Lower housing of a two-patty grill. It carries the hot plate, mains parts and drip tray, and has a front grip. Datum: table z=0, plate's middle x=y=0, front −y, mm.
- Plate posts (±31, ±54), seated at z 37.7, ST3.5 screws from below. Plate skirt 254×137 inside, ending at z 53.
- Drain spout (0, −49), 13.5 across, tip z 32; O-ring 13×2.5.
- Tray flange 100 wide, underside z 17.6, rear edge y 0; sprung side detents.
- Latch: ST2.9 screws (±7, −87.8), face z 32.
- Terminal block 34×18 at (0, 77), top z 24. Cord 6.5, leaving right at y 67, z 14.5.
- Wire-guard grommet, neck 11.5, at (−20, 66, 45.7).
- Rubber feet: 4 high, 8 mm stems.
- Lid swings down to z 41 behind y 68.

Load 60 N down at y −99; cooker weighs 16 N. Posts reach 200 °C. 100,000 yearly; no side slides.

Posts at 200 °C under screw pressure rule out common thermoplastics, so I compression-mould mineral-filled phenolic, mostly 2.5 mm thick. The tub's rim rises to z 56, so the plate's skirt laps 3 mm down over it and sheds spills outside.

Four wells take the screws from below. Round the spout, a 17.8 mm seat squeezes the O-ring by about a sixth, and the chimney under it widens downward.

The tray hangs on two ledges. Windows in the floor above them let the core form the ledges and detent notches without slides. For the same reason the cord's notch opens downward and the guard's upward.

The grip reaches y −98. Two legs come down from it at y −86, so 60 N acts 13 mm outside them: 780 N·mm, against 16 × 86 = 1,380 from the weight. Two more feet stand under the ends and two under the heel. The heel houses the terminals and stops at z 38, under the swinging lid.

The model, in CadQuery:

```python
"""Base shell."""

import cadquery as cq
from math import cos, radians, sin, tan

PITCH = 117  # between the cavities, and between the round ends of every oval
WALL, DRAFT = 2.5, 1
SPLIT = 62  # height at which the plates meet
RIM = 6  # from there to either shell
PLAY = 0.3
SIDES = (-1, 1)
POSTS = [(s * 31, t * 54) for s in SIDES for t in SIDES]
PILOT_29 = 2.6
CLEAR_35 = 4
BOSS_D, PILOT_DEPTH = 7, 11
SKIRT = 9
DRAIN_Y = -49
DRAIN = (0, DRAIN_Y)
POST_END = 24
SHIELD_T = 0.3
TUB_R, BASE_FLOOR, BASE_DRAFT, BASE_ROUND = 67, 20, 2, 6
BASE_RIM, BASE_TOP = SPLIT - RIM, SPLIT - SKIRT - 2  # the rim stands inside the plate's skirt; all else ends below it
BOSS_TOP, WELL_D = SPLIT - POST_END - SHIELD_T, 7.6
GRIP_REACH, GRIP_BOTTOM = 98, 36
GRIP = (146, -GRIP_REACH, 22)  # the lower handle
HEEL_W, HEEL_FRONT, HEEL_REACH, HEEL_TOP, HEEL_WALL = 116, 44, 101, 38, 4
HEEL_STEP = [(TUB_R + PLAY, BASE_TOP), (TUB_R + 1, HEEL_TOP)]
FOOT_H = 4
SOCKET_D = 8
FRONT_FEET, END_FEET, REAR_FEET = ([(s * x, y) for s in SIDES] for x, y in ((60, -86), (108, 0), (50, 93.5)))
VENTS, VENT_L, VENT_W = [(x, 28) for x in range(-84, 85, 12)], 24, 3
CHIMNEY_D, CHIMNEY_TOP = 15.4, BOSS_TOP - PLAY
SEAL_SEAT_D = 17.8
SEAL_Z = CHIMNEY_TOP - 3.2
LEAD_HOLE, LEAD_HOLE_L, LEAD_HOLE_W, KERB_H = (0, 52.5), 20, 8, 6
COVER_SCREWS = [(s * 29, 84) for s in SIDES]
BLOCK_Y = 77
BLOCK_TOP = 24
POLE_PITCH = 12
BLOCK_SCREWS = [(s * POLE_PITCH / 2, BLOCK_Y) for s in SIDES]
CORD_D, CORD_Y, CORD_Z, CORD_SQUEEZE = 6.5, 67, 14.5, 1  # H05RR-F 3G0.75
CLAMP_X = 45
CLAMP_PITCH = 16
CLAMP_W = 8
CLAMP_FACE = CORD_Z - CORD_D / 2 + CORD_SQUEEZE
CLAMP_SCREWS = [(CLAMP_X, CORD_Y + s * CLAMP_PITCH / 2) for s in SIDES]
GROMMET_NECK = 9.5
GUARD_NECK, GUARD_GROOVE, GUARD_RIM = 11.5, 5, 14  # its grommets, which the plates' skirts keep in their notches
GUARD_X, GUARD_Z = 20, SKIRT + PLAY + GUARD_RIM / 2
BASE_GUARD = (-GUARD_X, TUB_R - 1, SPLIT - GUARD_Z)
LATCH_W = 26
LEAF_GAP = 0.8
LATCH_Y, LATCH_Z = -GRIP_REACH - LEAF_GAP, 32
LATCH_HOLES = [(s * 7, 11) for s in SIDES]
LATCH_SCREWS = [(x, LATCH_Y + y) for x, y in LATCH_HOLES]
TRAY_W = 82
TRAY_EDGE, LEDGE, RAIL_L, TRAY_STOP_X = 50, 17.6, 58, 20
LEDGE_X, RAIL_X = TRAY_W / 2 + 1.5, TRAY_EDGE + 0.4  # the ledges reach 2.9 under the solid flange between the fingers
LEAD_IN, LEAD_IN_L = 3, 10  # at their mouth the rails flare outward and downward
DETENT_R, DETENT_Y, DETENT_DEPTH = 3, -6, 0.9  # each detent reaches so far into its rail
DETENT_X = RAIL_X + DETENT_DEPTH - DETENT_R


def prism(outline, z0, z1, draft=DRAFT, edge=0):
    """The outline at z0, narrowing toward z1, where its edge may be rounded."""
    body = cq.Workplane("XY", origin=(0, 0, z0)).placeSketch(outline).extrude(z1 - z0, taper=draft)
    if edge:
        body = body.edges(">Z" if z1 > z0 else "<Z").fillet(edge)
    return body


def slot(length, width, x=0, y=0, angle=0):
    return cq.Sketch().push([(x, y)]).slot(length - width, width, angle)


def oblong(width, y0, y1, r):
    return cq.Sketch().push([(0, (y0 + y1) / 2)]).rect(width, y1 - y0).reset().vertices().fillet(r)


def oval(r):
    return slot(PITCH + 2 * r, 2 * r)


def cones(places, d, z0, z1, draft=DRAFT):
    """Bosses or cored holes: d across at z0, widening toward z1."""
    body = (
        cq.Workplane("XZ")
        .polyline([(0, z0), (d / 2, z0), (d / 2 + abs(z1 - z0) * tan(radians(draft)), z1), (0, z1)])
        .close()
        .revolve(360, (0, 0, 0), (0, 1, 0))
        .val()
    )
    return cq.Workplane("XY").pushPoints(places).eachpoint(lambda place: body.moved(place))


def pilots(places, d, z0, z1):
    """Cored holes for tapping screws, d across at the mouth z0."""
    return cones(places, d, z0, z1, -0.5)


def notch(r, height, flare=3):
    """A round seat about the origin that opens toward +y."""
    x, y = r * cos(radians(flare)), -r * sin(radians(flare))
    mouth = x + (height - y) * tan(radians(flare))
    return (
        cq.Sketch()
        .arc((-x, y), (0, -r), (x, y))
        .segment((mouth, height))
        .segment((-mouth, height))
        .close()
        .assemble()
    )


def wing_plan(width, reach, r, inset=0):
    """Plan of the front grip; its root lies inside the tub's oval."""
    return oblong(width - 2 * inset, min(reach, 1) + inset, max(reach, -1) - inset, r - inset)


def wing_room(wing, inset, shell_r):
    """Plan of the hollow under a handle."""
    return (
        wing_plan(*wing, inset)
        .reset()
        .slot(PITCH, 2 * (shell_r + PLAY + inset - WALL), mode="s")
        .reset()
        .vertices(">Y")
        .fillet(2)  # rounds the two sharp corners
    )


def guard_seat(at):
    """The notch for a grommet of the wire guard; it opens upward."""
    return (
        cq.Workplane("XZ", origin=at)
        .placeSketch(notch(GUARD_NECK / 2 - 0.1, GUARD_Z - RIM + 1))
        .extrude(GUARD_GROOVE, both=True)
    )


def terminal_room(inset):
    """Plan of the recess in the heel, which goes round the rear feet."""
    return (
        cq.Sketch()
        .push([(0, (HEEL_FRONT + HEEL_REACH) / 2)])
        .rect(HEEL_W - 2 * inset, HEEL_REACH - HEEL_FRONT - 2 * inset)
        .reset()
        .push([(s * HEEL_W / 2, HEEL_REACH) for s in SIDES])
        .rect(24 + 2 * inset, 24 + 2 * inset, mode="s")
        .reset()
        .vertices()
        .fillet(3)
    )


def rail_plan(inner, outer, rear, front):
    """Plan of the right rail, or of its window; the outer side flares toward the mouth."""
    return (
        cq.Sketch()
        .polygon([(inner, rear), (inner, front), (outer + LEAD_IN, front),
                  (outer, LEAD_IN_L - RAIL_L), (outer, rear), (inner, rear)])
        .vertices()
        .fillet(0.5)
    )


def rail_windows():
    """Openings through which the core forms the tray's ledges, their ramps and the detent notches."""
    top, mouth, low = BASE_FLOOR + WALL, -RAIL_L - 1, LEDGE - LEAD_IN
    ledge = (
        cq.Workplane("YZ")
        .polyline([(mouth, low - 2), (1, low - 2), (1, LEDGE), (LEAD_IN_L - RAIL_L, LEDGE), (mouth, low)])
        .close()
        .extrude(2 * RAIL_X)
    )
    return (
        prism(rail_plan(LEDGE_X - 0.6, RAIL_X, 0.1, mouth), top, low - 1)
        .cut(ledge)
        .union(cones([(DETENT_X, DETENT_Y)], 2 * DETENT_R + 0.2, LEDGE, top))
        .mirror("YZ", union=True)
    )


floor, roof, grip = BASE_FLOOR + WALL, HEEL_TOP - WALL, BASE_TOP - WALL

# Heel: terminal box, rear feet and storage foot, stepped down to let the lid swing
step = (
    cq.Workplane("YZ")
    .polyline([*HEEL_STEP, (HEEL_REACH + 1, HEEL_TOP), (HEEL_REACH + 1, BASE_TOP)])
    .close()
    .extrude(HEEL_W, both=True)
)
shell = (
    prism(oblong(HEEL_W, HEEL_FRONT, HEEL_REACH, 8), BASE_TOP, FOOT_H)
    .cut(step)
    .cut(prism(terminal_room(HEEL_WALL), FOOT_H, roof))
    .cut(prism(terminal_room(HEEL_WALL - 1), FOOT_H, FOOT_H + WALL))
    .union(cones(COVER_SCREWS, BOSS_D, FOOT_H + WALL, roof))
    .union(cones(BLOCK_SCREWS, BOSS_D + 1, BLOCK_TOP, roof))
    .union(prism(slot(CLAMP_PITCH + CLAMP_W + 1, CLAMP_W + 1, CLAMP_X, CORD_Y, 90), roof, CLAMP_FACE))
)

# Tub with its rim, and lower handle
shell = (
    shell
    .union(prism(oval(TUB_R), BASE_TOP, BASE_FLOOR, BASE_DRAFT, BASE_ROUND))
    .union(prism(oval(TUB_R), BASE_TOP, BASE_RIM, BASE_DRAFT))
    .union(prism(wing_plan(*GRIP), BASE_TOP, GRIP_BOTTOM, edge=1))
    .cut(prism(wing_room(GRIP, WALL + 0.5, TUB_R), GRIP_BOTTOM, grip, edge=1))
    .cut(prism(oval(TUB_R - WALL), BASE_RIM, floor, BASE_DRAFT, BASE_ROUND - WALL))
)

# Two bosses and a rib carry the latch's foot
shell = (
    shell
    .union(cones(LATCH_SCREWS, BOSS_D, LATCH_Z, grip))
    .union(prism(slot(LATCH_W, 3.2, 0, 3 - GRIP_REACH), grip, LATCH_Z))
)

# Legs under the handle and under both ends, and sockets for the feet
shell = (
    shell
    .union(cones(FRONT_FEET, SOCKET_D + 2 * WALL, FOOT_H, grip))
    .union(cones(END_FEET, SOCKET_D + 2 * WALL, FOOT_H, BASE_FLOOR, 3))
)
for places, top in ((FRONT_FEET, grip - 1), (END_FEET, BASE_FLOOR - 1), (REAR_FEET, roof - 2)):
    shell = shell.cut(cones(places, SOCKET_D, FOOT_H, top, -0.5))

# Screw wells under the plate's posts, and a sealed chimney round its spout
shell = (
    shell
    .union(cones(POSTS, WELL_D + 4.5, BOSS_TOP, floor - 1))
    .cut(cones(POSTS, WELL_D, BOSS_TOP - WALL, BASE_FLOOR - 1))
    .cut(cones(POSTS, CLEAR_35, BOSS_TOP - WALL, BOSS_TOP))
    .union(cones([DRAIN], SEAL_SEAT_D + 4, CHIMNEY_TOP, floor))
    .cut(cones([DRAIN], SEAL_SEAT_D, SEAL_Z, CHIMNEY_TOP, 0.5))
    .cut(cones([DRAIN], CHIMNEY_D, SEAL_Z, BASE_FLOOR, 4))
)

# End stops and rails of the tray
stops = prism(slot(24, 3, TRAY_STOP_X, 1.5), BASE_FLOOR, LEDGE - WALL).mirror("YZ", union=True)
rails = prism(
    rail_plan(LEDGE_X, RAIL_X + 3, 3, -RAIL_L), BASE_FLOOR, LEDGE - LEAD_IN - 1.2, 2
).mirror("YZ", union=True)
shell = shell.union(stops).union(rails).cut(rail_windows())

# Vents, which also drain the tub, and the kerbed way for the leads
vents = (
    cq.Workplane("XY", origin=(0, 0, BASE_FLOOR))
    .pushPoints(VENTS)
    .slot2D(VENT_L, VENT_W, 90)
    .extrude(WALL)
)
shell = (
    shell
    .cut(vents)
    .union(prism(slot(LEAD_HOLE_L + 2 * WALL, LEAD_HOLE_W + 2 * WALL, *LEAD_HOLE), floor, floor + KERB_H))
    .cut(prism(slot(LEAD_HOLE_L, LEAD_HOLE_W, *LEAD_HOLE), BASE_FLOOR, floor + KERB_H))
    .union(cones(CLAMP_SCREWS[:1], 6, CLAMP_FACE + PILOT_DEPTH + 2, floor - 1))  # caps the clamp's inner screw
)
for places, z in ((COVER_SCREWS, FOOT_H + WALL), (BLOCK_SCREWS, BLOCK_TOP),
                  (CLAMP_SCREWS, CLAMP_FACE), (LATCH_SCREWS, LATCH_Z)):
    shell = shell.cut(pilots(places, PILOT_29, z, z + PILOT_DEPTH))

# Seats for the cord and the wire guard
cord_seat = (
    cq.Workplane("YZ", origin=(CLAMP_X, CORD_Y, CORD_Z))
    .transformed(rotate=(0, 0, 180))
    .placeSketch(notch(CORD_D / 2, CORD_D))
    .extrude(CLAMP_W / 2 + 1, both=True)
)
grommet_seat = (
    cq.Workplane("YZ", origin=(HEEL_W / 2, CORD_Y, CORD_Z))
    .transformed(rotate=(0, 0, 180))
    .placeSketch(notch(GROMMET_NECK / 2 - 0.1, CORD_Z))
    .extrude(-HEEL_WALL - 1)
)
result = shell.cut(cord_seat).cut(grommet_seat).cut(guard_seat(BASE_GUARD))
```
